Seal between a motor's terminal box and the flat top of its housing.

- The box's foot is 92 x 60 mm with 6 mm corner radii, as wide as the flat below it.
- Four M5 screws at 70 x 42 mm pitch, centred on the foot, pull the box down. Metal stops of 4.6 mm radius round them set the gap at 1.6 mm.
- A lead bush with a 24 mm flange lies in the same gap, on the foot's long centre line, 29 mm from its middle.
- So does the grommet of the brake's leads, with a 13 mm rim, 27 mm from the middle toward the other end and 9 mm off that line.
- IP54, with some oil mist; the housing can reach 110 °C at full load.
- The joint may be opened at overhaul.
- 2,000 a year.

Metal stops fix the gap, so the screws can't crush the seal and its thickness alone sets the squeeze. Sheet of 2 mm in a 1.6 mm gap is pressed by a fifth.

The gasket is a plain frame that follows the foot's outline, 4 mm wide. That is the room available: its inner edge passes the stops at about 0.4 mm and the lead bush at 1 mm. Screws, bush and grommet all lie inside the frame, so it needs no holes and nothing leaks along a thread.

Nitrile resists the oil mist. At 110 °C it is at its limit and will harden over the years, so a new one goes in whenever the box is lifted. A flat outline like this is cut from sheet with a steel-rule die; a moulded seal would need a mould and gain nothing here.

The model, in CadQuery:

```python
"""Box gasket. The origin is the middle of the terminal box, on the gasket's underside; the foot's middle lies at x = -5."""

import cadquery as cq

STRIP_HALF = 30
FOOT_L, FOOT_AT = 92, -5
GASKET_T = 2
BOX_GASKET_W = 4


def box_foot():
    return (
        cq.Workplane("XY")
        .center(FOOT_AT, 0)
        .rect(FOOT_L, 2 * STRIP_HALF)
        .extrude(GASKET_T)
        .edges("|Z")
        .fillet(6)
    )


opening = (
    cq.Workplane("XY")
    .center(FOOT_AT, 0)
    .rect(FOOT_L - 2 * BOX_GASKET_W, 2 * (STRIP_HALF - BOX_GASKET_W))
    .extrude(GASKET_T)
    .edges("|Z")
    .fillet(2)
)

gasket = box_foot().cut(opening)

result = gasket
```
